A bathroom cabinet needs the frame of its right-hand mirror door. Datum: centre of the front face.

- Opening: reaches 112.2 mm right and 116.7 mm up and down; the other door needs the space beyond 114 mm left.
- Mirror: 206 x 208 mm glass, 3.5 mm thick with its backing, held without heat on the silvering; at least 195 x 195 mm in view.
- Hinges, top and bottom: axis 106.5 mm left, 6 mm back. A hub 10 mm wide, from 106.5 to 115 mm up or down, centred 3.5 mm right of the axis, enters from behind to 2.2 mm from the front. A 3 mm arm seats 20 mm back, with ST2.9 x 19 screws 15 and 44 mm right of the axis, 108.5 mm up or down.
- Handle: two 3 mm pegs, 105 mm right, 56 and 82 mm down, with 4.5 x 1.2 mm heads behind.
- Magnet: 6 x 3 mm, 98 mm right, 109 mm down, facing back at 10 mm.
- Closing stop on the cabinet: meets the frame's back at 10 mm, from 107.6 mm right out to the free edge, 98 mm up.
- Load: 4.2 N m at one hinge.
- Steam, 5 to 40 °C; 50,000 a year.

The frame is a 2 mm channel in white HIPS, 221 x 230 x 10 mm, injection moulded with a straight pull. A solid bar would sink on the show face.

The glass lies on a lip 3.5 mm behind the front, which leaves room for the handle's 1.2 mm peg heads under it. The window of 200 x 202 mm covers 3 mm of each edge. Eight tabs, moulded upright, are folded hot over the backing, away from the silvering. They leave 0.5 mm at each edge, so the frame can shrink in the cold without squeezing the glass.

Webs behind the rails reach back 20 mm to the hinge arms, then run down toward the free edge. Each hinge has a socket and two screw bosses. At 4.2 N m the outer screw, 44 mm from the axis, pulls with about 96 N, so its boss tapers out into the web over some 22 mm. The magnet is glued into a cup, 0.2 mm below its rim, as the bore is 0.1 mm loose and the catch pulls outward. The rim and the closing stop take the closing knock.

CAD program (CadQuery, mm):

```python
"""Right door."""

from math import hypot, pi, radians, tan
import cadquery as cq

WALL = 2
DRAFT = 1
RIB_T, RIB_DRAFT = 1.2, 0.5
EDGE_R, LEAD_IN = 1, 0.5
SIDES = (-1, 1)
DOOR_W, DOOR_H, DOOR_T = 221, 230, 10
DOOR_X = 114
DOOR_R, HEEL_R = 7, 1.5
WINDOW_W, WINDOW_H, GLASS_Y = 200, 202, 3.5
GLASS_T, GLASS_LAP, GLASS_PLAY, LIP_W, BACKING_T = 2, 3, 0.5, 1.5, 1
TAPE_T = 0.5
BACKING_Y = GLASS_Y + GLASS_T + TAPE_T
GLASS_W, GLASS_H = WINDOW_W + 2 * GLASS_LAP, WINDOW_H + 2 * GLASS_LAP
TAB_W, TAB_FOLD, TAB_PITCH = 16, 3, 80
RIB_INSET, WEB_Y, WEB_RUN, WEB_END = 6.5, 20, 80, 200  # webs behind the rails, from the hinge edge
STILE_WEB_L, STILE_WEB_Y, STILE_WEB_Z = 190, 15, -12
PIVOT_X = 7.5
HUB_X, HUB_W, HUB_H, HUB_PLAY = 3.5, 10, 8.5, 0.2
HINGE_SCREW_X = (15, 44)
PILOT_D, PILOT_LEAD, CLEAR_D, BOSS_D = 2.4, 7, 3.2, 6.4
BOSS_RUN, BOSS_BLEND = 30, 1.5
HANDLE_X, HANDLE_Z = 105, -69  # from the middle of the door
FOOT_PITCH = 26
PEG_HOLE = 3.2
MAGNET_X, MAGNET_Z = 98, -109  # from the middle of the door
MAGNET_D, MAGNET_T, MAGNET_PLAY, MAGNET_SUNK, CUP_D = 6, 3, 0.1, 0.2, 8.8


def rise(run, angle):
    return run * tan(radians(angle))


def front(y):
    """An upright workplane at y that faces the room."""
    return cq.Workplane("XZ", origin=(0, y, 0))


def facing(y0, y1, x=0, z=0):
    """An upright workplane at y0 that faces y1."""
    return cq.Workplane(cq.Plane(origin=(x, y0, z), xDir=(1, 0, 0), normal=(0, y1 - y0, 0)))


def block(w, h, r, y0, y1, x=0, z=0, angle=DRAFT):
    """A w x h block with corners of radius r at y0, which narrows by its draft toward y1."""
    outline = facing(y0, y1, x, z).rect(w - 2 * r, h - 2 * r)
    if r:
        outline = outline.offset2D(r)
    return outline.extrude(abs(y1 - y0), taper=angle)


def magnet_pocket(floor_y):
    """A seat for a magnet, open at the door's back, and cored on to the wall at floor_y"""
    seat = facing(DOOR_T, floor_y).circle((MAGNET_D + MAGNET_PLAY) / 2).extrude(MAGNET_T + MAGNET_SUNK)
    core = (
        facing(DOOR_T, floor_y)
        .circle(MAGNET_D / 2 - 2 * LEAD_IN)
        .extrude(abs(floor_y - DOOR_T), taper=DRAFT)
    )
    return seat.union(core)


def door_form(t):
    """The right door as a solid, t under its show face."""
    x, z = DOOR_W / 2 - t, DOOR_H / 2 - t
    r, heel_r = DOOR_R - t, HEEL_R - t / 2
    return (
        front(DOOR_T)
        .moveTo(-x + heel_r, -z)
        .lineTo(x - r, -z)
        .tangentArcPoint((x, -z + r), relative=False)
        .lineTo(x, z - r)
        .tangentArcPoint((x - r, z), relative=False)
        .lineTo(-x + heel_r, z)
        .tangentArcPoint((-x, z - heel_r), relative=False)
        .lineTo(-x, -z + heel_r)
        .tangentArcPoint((-x + heel_r, -z), relative=False)
        .close()
        .extrude(DOOR_T - t, taper=DRAFT)
    )


def window():
    return block(WINDOW_W, WINDOW_H, 0, 0, GLASS_Y)


def mirror_tab(folded):
    """A tab above the glass's edge: moulded upright, then folded over the backing by a hot tool"""
    glass_back, lean = BACKING_Y + BACKING_T, rise(TAB_FOLD, DRAFT)
    top = glass_back + (RIB_T if folded else RIB_T * pi / 4 + TAB_FOLD)
    inside = [(top, -TAB_FOLD), (glass_back, -TAB_FOLD), (glass_back, lean)] if folded else [(top, 2 * lean)]
    tab = (
        cq.Workplane("YZ")
        .polyline([(WALL, 0), *inside[::-1], (top, RIB_T - 2 * lean), (WALL, RIB_T)])
        .close()
        .extrude(TAB_W / 2, both=True)
    )
    if folded:
        tab = tab.edges(cq.selectors.NearestToPointSelector((0, top, RIB_T))).fillet(RIB_T)
    return tab.intersect(block(TAB_W, TAB_W, 0, WALL, top))


def hub_room(end):
    """Room for a hinge's hub, through the door's top (end 1) or bottom (end -1) edge"""
    return block(HUB_W + 2 * HUB_PLAY, 2 * (HUB_H + 2 * HUB_PLAY), 0, WEB_Y, WALL,
                 PIVOT_X - DOOR_X + HUB_X, end * DOOR_H / 2, RIB_DRAFT)


def stop_boss(inset):
    """The outline of a rail's outer boss, drawn in by inset"""
    slope = RIB_T * 2 / 3 / BOSS_RUN
    root, run = RIB_T - inset * hypot(1, slope), BOSS_RUN - inset
    tip = root - slope * run
    return (
        cq.Sketch()
        .circle(BOSS_D / 2 - inset)
        .polygon([(0, -root), (run, -tip), (run, tip), (0, root), (0, -root)])
        .clean()
        .vertices("<X")
        .fillet(BOSS_BLEND + inset)
    )


def rail_webs(end):
    """Webs behind the top (end 1) or bottom (end -1) rail, with a socket and two bosses for its hinge"""
    heel, axis, edge, rib_z = -DOOR_W / 2, PIVOT_X - DOOR_X, end * DOOR_H / 2, end * (DOOR_H / 2 - RIB_INSET)
    socket_w, socket_h = HUB_W + 2 * (HUB_PLAY + RIB_T), HUB_H + 2 * HUB_PLAY + RIB_T - WALL / 2
    screws = [(axis + x, rib_z) for x in HINGE_SCREW_X]
    webs = (
        block(DOOR_W - WALL, RIB_T, 0, WALL, WEB_Y, 0, rib_z, RIB_DRAFT)
        .union(block(DOOR_W - 2 * HEEL_R, WALL, 0, DOOR_T, WEB_Y, 0, edge - end * WALL / 2))
        .union(block(socket_w, socket_h, 0, WALL, WEB_Y, axis + HUB_X, edge - end * (socket_h + WALL) / 2, RIB_DRAFT))
        .union(block(2 * WALL, socket_h, HEEL_R, DOOR_T, WEB_Y, heel + WALL, edge - end * socket_h / 2))
    )
    for x, z in screws:
        webs = webs.union(block(WALL, 2 * WALL, 0, WALL, WEB_Y, x, z + end * BOSS_D / 2, RIB_DRAFT))
    webs = webs.union(facing(WALL, WEB_Y, *screws[0]).circle(BOSS_D / 2).extrude(WEB_Y - WALL, taper=RIB_DRAFT))
    # The outer boss takes the pull of the opening stop, and runs out into its web
    webs = webs.union(
        facing(WALL, WEB_Y, *screws[-1])
        .placeSketch(
            stop_boss(0),
            stop_boss(rise(WEB_Y - WALL, RIB_DRAFT)).moved(cq.Location(cq.Vector(0, 0, WEB_Y - WALL))),
        )
        .loft(ruled=True)
    )
    webs = webs.cut(
        front(WEB_Y - PILOT_LEAD)
        .pushPoints(screws)
        .circle(PILOT_D / 2)
        .extrude(WEB_Y - PILOT_LEAD - WALL, taper=RIB_DRAFT)
    )
    webs = webs.cut(front(WEB_Y).pushPoints(screws).circle(CLEAR_D / 2).extrude(PILOT_LEAD, taper=DRAFT))
    # They run out toward the free edge
    return webs.intersect(
        cq.Workplane("XY")
        .polyline([(heel, 0), (-heel, 0), (-heel, DOOR_T), (heel + WEB_END, DOOR_T),
                   (heel + WEB_RUN, WEB_Y), (heel, WEB_Y)])
        .close()
        .extrude(DOOR_H, both=True)
    )


folded = True

door = door_form(0).faces("<Y").edges().fillet(EDGE_R).cut(door_form(WALL))
# Window, with a lip that the glass lies on
door = door.union(block(WINDOW_W + 2 * LIP_W, WINDOW_H + 2 * LIP_W, LIP_W, WALL, GLASS_Y)).cut(window())
# Holes for the handle's pegs
door = door.cut(
    front(WALL)
    .pushPoints([(HANDLE_X, HANDLE_Z + side * FOOT_PITCH / 2) for side in SIDES])
    .circle(PEG_HOLE / 2)
    .extrude(WALL)
)
# Two tabs at each edge of the glass
tab = mirror_tab(folded)
for turn, span in zip((0, 90, 180, 270), (GLASS_H, GLASS_W) * 2):
    for along in (-TAB_PITCH / 2, TAB_PITCH / 2):
        door = door.union(
            tab.translate((along, 0, span / 2 + GLASS_PLAY)).rotate((0, 0, 0), (0, 1, 0), turn)
        )
for end in SIDES:
    door = door.union(rail_webs(end)).cut(hub_room(end))
# Web behind the free stile
door = door.union(
    block(WALL, STILE_WEB_L, 0, DOOR_T, STILE_WEB_Y, DOOR_W / 2 - WALL / 2, STILE_WEB_Z)
    .faces(">Y")
    .edges("|X")
    .chamfer(STILE_WEB_Y - DOOR_T - LEAD_IN)
)
# Magnet cup
door = door.union(
    facing(WALL, DOOR_T, MAGNET_X, MAGNET_Z).circle(CUP_D / 2).extrude(DOOR_T - WALL, taper=RIB_DRAFT)
)
door = door.cut(magnet_pocket(WALL).translate((MAGNET_X, 0, MAGNET_Z)))

result = door
```
